Each seed hopper of a ten-row machine needs a shutter under its neck. Datum: an M5 clamp bolt behind the housing; y forward, heights from the shelf that the shutter slides on.

- Shelf from y = -20 to 24; a rib at y = 72 gives further support.
- It enters through a slot 77 mm wide and 2.8 mm high. The housing's front wall stands at y = 180.
- The hopper's neck ends 3 mm up. Its opening is 72 mm wide, from y = 29 to 177.
- A bar 14 mm wide, centred on the bolt, clamps the shutter from above.
- It must shut fully, open at least 35 mm at the front, and show its setting.
- A full hopper presses with up to 57 N. Seed is wet; grains are 2 mm thick.
- 1,000 a year.

Wet seed and a sliding fit rule out painted steel, so the gate is 304 sheet, laser-cut, with its scale engraved in the same run.

At 76 mm it has 0.5 mm on each side in the slot and is wider than the neck's opening. It is 1.5 mm thick, which leaves 1.5 mm below the neck, less than a grain. Pushed in, it reaches y = 178.5, just past the opening and short of the front wall.

A slot of 5.5 mm gives 40 mm of travel round the bolt. Its end is the shut stop, and fully out it uncovers 38 mm. Six ticks, 8 mm apart, are read at the clamp bar's rear edge.

The bolt's place decides whether the gate shuts. With the bolt at y = 0, the slot of a shut gate runs forward to y = 42.75, so 14 mm of it lie open under the neck, 5.5 mm wide, and grains fall through. The gate is therefore drawn for a bolt 15 mm further back, at y = -15. Its slot then ends at y = 27.75, 1 mm short of the opening.

This is asked of the housing's designer: the bolt's hole at y = -15, and the shelf's rear edge at y = -35 instead of -20. The bar moves back with the bolt. No gate is cut before both are agreed: on a bolt at y = 0 it would open only 23 mm.

Shut under a full hopper, the front hangs 105 mm beyond the rib. It sees about 75 MPa but its tip may sag over 2 mm, so a few grains could trickle past the tip. That needs a test.

CAD program (build123d, mm):

```python
"""Flow gate for a hopper's neck, drawn 24 open. The clamp bolt stands at y = -87 here; z = 0 is the shelf."""

import math
from build123d import *

GATE_T = 1.5
GATE_BOLT_U = -87  # so far back that the shut gate's slot ends 1 short of the neck's opening
GATE_OPEN, GATE_STROKE, GATE_SCALE = 24, 40, (18, 30)
NECK_PIN = (31, 139)
HOPPER = [(0, 38.5, 76.5, 6), (25, 38.9, 77.2, 6), (86, 77, 128, 22), (259, 81, 132, 24)]  # height, half width, half length, corner
GATE_RAIL = 14
XY = Plane.XY
CUT = Mode.SUBTRACT


def polar(radius, degrees, centre=(0, 0)):
    return centre[0] + radius * math.cos(math.radians(degrees)), centre[1] + radius * math.sin(math.radians(degrees))


def rect(u0, u1, v0, v1, r=0):
    return [(u0, v0, r), (u1, v0, r), (u1, v1, r), (u0, v1, r)]


def path(corners, radii, closed=False):
    """Straights through the corners, joined by arcs of those radii."""
    corners, runs = [Vector(c) for c in corners], []
    for k, (c, r) in enumerate(zip(corners, radii)):
        if r:
            a, b = (corners[k - 1] - c).normalized(), (corners[(k + 1) % len(corners)] - c).normalized()
            half = math.acos(a.dot(b)) / 2
            runs.append([c + a * (r / math.tan(half)), c + (a + b).normalized() * (r / math.sin(half) - r), c + b * (r / math.tan(half))])
        else:
            runs.append([c])
    with BuildLine() as line:
        for run, after in zip(runs, runs[1:] + [runs[0] if closed else None]):
            if len(run) == 3:
                ThreePointArc(*run)
            if after and (after[0] - run[-1]).length > 1e-6:
                Line(run[-1], after[0])
    return line.wire()


def outline(points):
    """A sketch through corners (u, v) or (u, v, radius)."""
    if sum(a[0] * b[1] - a[1] * b[0] for a, b in zip(points, points[1:] + points[:1])) < 0:
        points = points[::-1]
    edge = path([p[:2] for p in points], [p[2] if len(p) > 2 else 0 for p in points], closed=True)
    with BuildSketch() as sketch:
        make_face(edge.edges())
    return sketch.sketch.face()


def pad(plane, shape, start, end, mode=Mode.ADD, draft=0):
    """Extrudes an outline from start to end along the plane's normal; it narrows by the draft."""
    face = plane.offset(start) * (outline(shape) if isinstance(shape, list) else shape)
    if draft and end < start:
        add(extrude(face, start - end, dir=plane.z_dir, taper=draft, mode=Mode.PRIVATE).mirror(plane.offset(start)), mode=mode)
    else:
        extrude(face, end - start, dir=plane.z_dir, taper=draft, mode=mode)


def lozenge(a, b, r):
    """An outline with round ends about two points."""
    way = math.degrees(math.atan2(b[1] - a[1], b[0] - a[0]))
    return [(*polar(r * math.sqrt(2), way + turn, end), r) for end, turn in ((b, -45), (b, 45), (a, 135), (a, 225))]


GATE_TICKS = [GATE_BOLT_U - GATE_RAIL / 2 - GATE_OPEN + opening for opening in range(0, GATE_STROKE + 1, 8)]  # read at the rail's rear edge, from shut to wide open

shut = GATE_BOLT_U - GATE_OPEN
with BuildPart() as gate:
    pad(XY, rect(-38, 38, shut - 10, NECK_PIN[0] + HOPPER[0][2] - 1 - GATE_OPEN, 4), 0, GATE_T)
    pad(XY, lozenge((0, shut), (0, shut + GATE_STROKE), 2.75), 0, GATE_T, CUT)
    for y in GATE_TICKS:
        pad(XY, rect(*GATE_SCALE, y - 0.1, y + 0.1), GATE_T - 0.3, GATE_T, CUT)

result = gate.part
```
